Each of four spray heads has a small toothed belt on top that needs covering against paint mist and fingers. Measure forward from the rear pulley's axis and up from the top plate's upper face, in mm.

- Pulleys at 0 and 59, 16 across, with shaft ends 21 high.
- Top plate: 14 thick, but only 5 beyond 36 forward; 44 wide from 81 forward to 20 behind, wider further back. Screw heads lie across nearly its full width.
- M3 threads in both of its sides, 7 below the upper face, at 15 forward and 14 behind.
- Below the plate's upper face, another cover hides the sides from 24 forward.
- On three of the four heads a sensor arm passes overhead at 44, and is taken off before the belt is changed.

The belt is changed in the workshop, so the cover comes off often. 400 a year.

The screw heads leave no room for a flange on the plate's top, so the cover grips the plate's sides instead. It is a box open at the bottom, 47 mm wide outside in 1.5 mm sheet, so its flanks lie against the 44 mm plate.

It reaches from 83.5 mm forward to 28 mm behind and is 30 mm high. That leaves 7.5 mm above the shaft ends and 14 mm under the sensor arm.

On each side a 43 mm wide tab hangs down over the plate's full 14 mm, with two 3.4 mm holes. The tabs fit between the other cover's edge and the place where the plate widens. With any sensor arm off, four small screws free the box, which then lifts straight off.

The blank is laser-cut DC01, folded on four sides and welded at the corners, which closes them to mist. No tool is needed for 400 a year.

The model, in FreeCAD:

```python
"""Belt cover. The rear pulley's axis lies at x = 0, y = -640, and the top plate's upper face at z = 662; forward is -Y."""

import FreeCAD as App
import Part
from FreeCAD import Vector

X, Y, Z = Vector(1, 0, 0), Vector(0, 1, 0), Vector(0, 0, 1)  # across, rearward, up
CLEAR = {3: 3.4}


def both(half):
    return (-half, half)


def grid(us, vs):
    return [(u, v) for u in us for v in vs]


PROFILE = 40
RAIL_15 = dict(top=16)
BOOM_Y = -560
BOOM_FRONT = BOOM_Y - PROFILE / 2
HEAD_W = 44
CARRIAGE_Y = (BOOM_FRONT - RAIL_15["top"] - 8, BOOM_FRONT - RAIL_15["top"])
COLUMN_Y = CARRIAGE_Y[0] - RAIL_15["top"] - PROFILE / 2
TOP_Z, COVER_TOP = (648, 662), 692
DIP_CENTRES = 59
DIP_MOTOR_Y = COLUMN_Y - DIP_CENTRES
HEAD_FRONT = DIP_MOTOR_Y - HEAD_W / 2
BELT_COVER_SCREWS = grid((-655, -626), [655])
SHROUD_BACK = -664
WALL = 1.5
BEND = 2 * WALL  # outer radius of the folds
SEAM = WALL + 0.1  # setback of the panels at the open weld seams


def block(xs, ys, zs):
    """Box between the given limits."""
    return Part.makeBox(xs[1] - xs[0], ys[1] - ys[0], zs[1] - zs[0], Vector(xs[0], ys[0], zs[0]))


def bend(start, axis, length, quarter):
    """Quarter of a tube about the fold's axis, inside the given box."""
    tube = Part.makeCylinder(BEND, length, start, axis).cut(Part.makeCylinder(BEND - WALL, length, start, axis))
    return tube.common(quarter)


x, (front, back), low = HEAD_W / 2 + WALL, (HEAD_FRONT - WALL - 1, CARRIAGE_Y[0] - 8), TOP_Z[1]
fold_x, fold_z = x - BEND, COVER_TOP - BEND
fold_y = (front + BEND, back - BEND)

# Flat panels
flank = [
    (front + SEAM, low), (front + SEAM, fold_z), (back - SEAM, fold_z), (back - SEAM, low),
    (back - 8, low), (back - 8, TOP_Z[0]), (SHROUD_BACK + 1, TOP_Z[0]), (SHROUD_BACK + 1, low),
]
parts = [block(both(fold_x), fold_y, (COVER_TOP - WALL, COVER_TOP))]
for level in (-x, x - WALL):
    points = [Vector(level, u, v) for u, v in flank]
    parts.append(Part.Face(Part.makePolygon(points + points[:1])).extrude(X * WALL))
for y in (front, back - WALL):
    parts.append(block(both(x - SEAM), (y, y + WALL), (low, fold_z)))

# Folds along the top panel's four edges
length = fold_y[1] - fold_y[0]
for u, xs in ((-fold_x, (-x, -fold_x)), (fold_x, (fold_x, x))):
    parts.append(bend(Vector(u, fold_y[0], fold_z), Y, length, block(xs, fold_y, (fold_z, COVER_TOP))))
for v, ys in ((fold_y[0], (front, fold_y[0])), (fold_y[1], (fold_y[1], back))):
    parts.append(bend(Vector(-fold_x, v, fold_z), X, 2 * fold_x, block(both(fold_x), ys, (fold_z, COVER_TOP))))

cover = parts[0].multiFuse(parts[1:]).removeSplitter()

for u, v in BELT_COVER_SCREWS:
    cover = cover.cut(Part.makeCylinder(CLEAR[3] / 2, 2 * x + 2, Vector(-x - 1, u, v), X))

result = cover
Part.show(result)
```
